- Closes the root end of a small spring ram that centres a trailing boom, and is the seat that the spring pushes on.
- It sits on a 2.5 mm stainless rod, which ends flush with its inner face, and inside an aluminium tube with a 6.0 mm bore. It has to hold both together for good.
- The spring is 5.6 mm outside, of 0.7 mm wire. It pushes with 8.7 N at rest and about 15 N when fully pressed.
- The tube is 55 mm long, and the spring needs nearly all of it.
- Outdoors in wet snow; hidden once assembled.
- 20 a year.

The spring's push passes from this ring into the rod on one side and the tube on the other, so the material has to take solder and glue. Brass C260 does both: it is soldered to the stainless rod first, then glued into the aluminium tube, which never sees the heat.

It is a plain ring, turned from rod, drilled and parted off, as tube isn't stocked in its size: 5.9 mm outside and 2.7 mm inside. That leaves 0.05 mm a side for glue and 0.1 mm a side for solder. The 1.6 mm wall gives the spring's last coil a full face. C260 is a brass for sheet and tube, though, seldom stocked as rod and stringy to turn: the material should change to C360, which takes solder and glue as well.

A length of 3 mm is enough: the glue covers 56 mm², and 15 N on it is under 0.3 MPa. Anything longer would only take room from the spring.

CAD program (build123d, mm):

```python
"""Ram piston. Plugs the barrel's root.."""

from functools import cache
from build123d import *

ROD_D = 2.5
PISTON_D = 5.9
PISTON_L = 3
CUT = Mode.SUBTRACT
ABOVE = (Align.CENTER, Align.CENTER, Align.MIN)


@cache
def tube(d, wall, length):
    """Round tube or, with no wall, rod; from z = 0."""
    with BuildPart() as part:
        Cylinder(d / 2, length, align=ABOVE)
        if wall:
            Cylinder(d / 2 - wall, length, align=ABOVE, mode=CUT)
    return part.part


result = tube(PISTON_D, (PISTON_D - ROD_D - 0.2) / 2, PISTON_L)
```
